Under a swimming test robot, one part holds the camera head and a docking shoe. The datum is the top middle of the camera cover's back face: x right, y back, z up.

- A rail's underside lies at z 0, from y -9 to 21, with two M4 screws at x ±20, y 13.
- The camera cover has M4 threads at x ±18, z -15 and -31. Cable glands, 17 mm across, stand out of it at x ±45, z -23.
- The docking shoe is 38 mm long and 38 mm wide, centred at x 0, y -37. Its slot is 20.6 mm wide, from z -104.3 to -100, and points 45 degrees forward and left. The shoe must slide and come off forward.
- Docking pushes the shoe back along its slot with 100 N, at z -107.5.
- A 5 mm video cable needs two M3 tie mounts on the back.
- Fresh water; two a year.

Everything here lies on three planes, which one bent sheet can join without welds. It is laser-cut from 4 mm 5052, which bends well and fits the shoe's slot with 0.3 mm of play. The holes are drilled after bending, so bend errors don't shift them.

The web is 56 mm wide and so passes between the glands. Docking puts 71 N square to it; at the weakest place, the two screw holes under the rail, that gives 71 × 105.5 / (47 × 4² / 6) = 60 MPa, against a yield near 190. The twist from the sideways half is still to be tested.

A flange goes back under the rail. At the bottom a foot turns forward and runs out into a 20 mm tongue at 45 degrees, with a free tip for the shoe. Two M3 threads low in the web take the cable's tie mounts, so a pull on the cable ends in the sheet and not in the gland. A small fin turns forward at the left edge.

CAD program (build123d, mm):

```python
"""Hanger. Bent sheet: a flange under the rail, a web on the camera's cover, a side fin and a foot. Origin: top of the web's front face."""

from build123d import *

CLEAR = {2: 2.4, 2.5: 2.9, 3: 3.4, 4: 4.5, 5: 5.5, 6: 6.6}
HULL_R = 150
END_Z = 110
HEAD_Z = -148
HEAD_L = 44
COVER_T = 10
HANGER_SCREW = (18, 8)
RAIL_H = 15
RAIL_SCREW = (20, -83)
HANGER_W, HANGER_T, HANGER_BEND, HANGER_DROP, HANGER_FLANGE = 56, 4, 4, 104, 26
FIN_Z, FIN_L = (-94, -74), 20
TONGUE_W, TONGUE_L, FOOT_L, SHOE_Y = 20, 20, 6, -133
SUB = Mode.SUBTRACT
ON_END = (Align.CENTER, Align.CENTER, Align.MIN)


def fours(x, y):
    return [(i * x, j * y) for i in (-1, 1) for j in (-1, 1)]


def outline(points, plane=Plane.XY):
    with BuildSketch(plane) as sketch:
        with BuildLine():
            Polyline(*points, close=True)
        make_face()
    return sketch.sketch


def rod(d, z0, z1, spots=((0, 0),), plane=Plane.XY, mode=Mode.ADD):
    with Locations(*[Location(plane) * Pos(x, y, min(z0, z1)) for x, y in spots]):
        Cylinder(d / 2, abs(z1 - z0), align=ON_END, mode=mode)


def slab(w, h, z0, z1, r=0, at=(0, 0), mode=Mode.ADD):
    with BuildSketch(Plane.XY.offset(z0)) as sketch:
        with Locations(at):
            RectangleRounded(w, h, r) if r else Rectangle(w, h)
    extrude(sketch.sketch, z1 - z0, mode=mode)


def facing(origin, normal, x_dir=(1, 0, 0)):
    return Plane(origin, x_dir, normal)


U = Vector(1, -1, 0).normalized()
V = Vector(-1, -1, 0).normalized()
RAIL_HOLES = [(side * RAIL_SCREW[0], -RAIL_SCREW[1]) for side in (-1, 1)]


def mounts(face, **places):
    """Seats of tie mounts on a face, from the place of each screw and the bearing of its cable."""
    return {name: Plane(Location(face) * Pos(x, y) * Rot(0, 0, turn)) for name, (x, y, turn) in places.items()}


HANGER_MOUNTS = mounts(facing((0, HANGER_T, 0), (0, 1, 0)), tether=(-12, 75, 23), video=(13, 86, 28))  # these two take the video cable's pull off its gland
WEB_Y = HEAD_L + COVER_T - HULL_R
HANGER_TOP = -END_Z - RAIL_H
HANGER_KNEE = HANGER_BEND + HANGER_T


def tongue_outline():
    """The hanger's foot, seen from above: it runs out into a tongue, 45 degrees forward and left."""
    root, shoe = HANGER_T - HANGER_KNEE, Vector(0, SHOE_Y - WEB_Y, 0)
    tip_a, tip_b = (shoe + V * TONGUE_L + U * side * TONGUE_W / 2 for side in (1, -1))
    neck_a, neck_b = (shoe - V * TONGUE_L + U * side * TONGUE_W / 2 for side in (1, -1))
    edge = HANGER_W / 2
    return [(-edge, root), (-edge, root - FOOT_L), (neck_b.X + root - FOOT_L - neck_b.Y, root - FOOT_L), (tip_b.X, tip_b.Y), (tip_a.X, tip_a.Y), (edge, neck_a.Y + edge - neck_a.X), (edge, root)]


def bend(plane, centre, quadrant):
    with BuildSketch(plane) as sketch:
        with Locations(centre):
            Circle(HANGER_KNEE)
            Circle(HANGER_BEND, mode=SUB)
            Rectangle(HANGER_KNEE, HANGER_KNEE, align=quadrant, mode=Mode.INTERSECT)
    return sketch.sketch

edge, low = HANGER_W / 2, HANGER_KNEE - HANGER_DROP
with BuildPart() as hanger:
    slab(HANGER_W, HANGER_T, low, -HANGER_KNEE, at=(0, HANGER_T / 2))
    extrude(bend(Plane.YZ, (HANGER_KNEE, -HANGER_KNEE), (Align.MAX, Align.MIN)), edge, both=True)
    slab(HANGER_W, HANGER_FLANGE - HANGER_KNEE, -HANGER_T, 0, at=(0, (HANGER_FLANGE + HANGER_KNEE) / 2))
    extrude(bend(Plane.YZ, (-HANGER_BEND, low), (Align.MIN, Align.MAX)), edge, both=True)
    extrude(outline(tongue_outline(), Plane.XY.offset(-HANGER_DROP)), HANGER_T, dir=(0, 0, 1))
    extrude(bend(Plane.XY.offset(FIN_Z[0]), (-edge, -HANGER_BEND), (Align.MAX, Align.MIN)), FIN_Z[1] - FIN_Z[0])
    slab(HANGER_T, FIN_L - HANGER_BEND, *FIN_Z, at=(-edge - HANGER_BEND - HANGER_T / 2, -(FIN_L + HANGER_BEND) / 2))
    rod(CLEAR[4], -HANGER_T, 0, [(x, -y - WEB_Y) for x, y in RAIL_HOLES], mode=SUB)
    rod(CLEAR[4], -HANGER_T, 0, fours(*HANGER_SCREW), facing((0, 0, HEAD_Z - HANGER_TOP), (0, -1, 0)), SUB)
    for seat in HANGER_MOUNTS.values():
        rod(3, -HANGER_T, 0, plane=seat, mode=SUB)

result = hanger.part
```
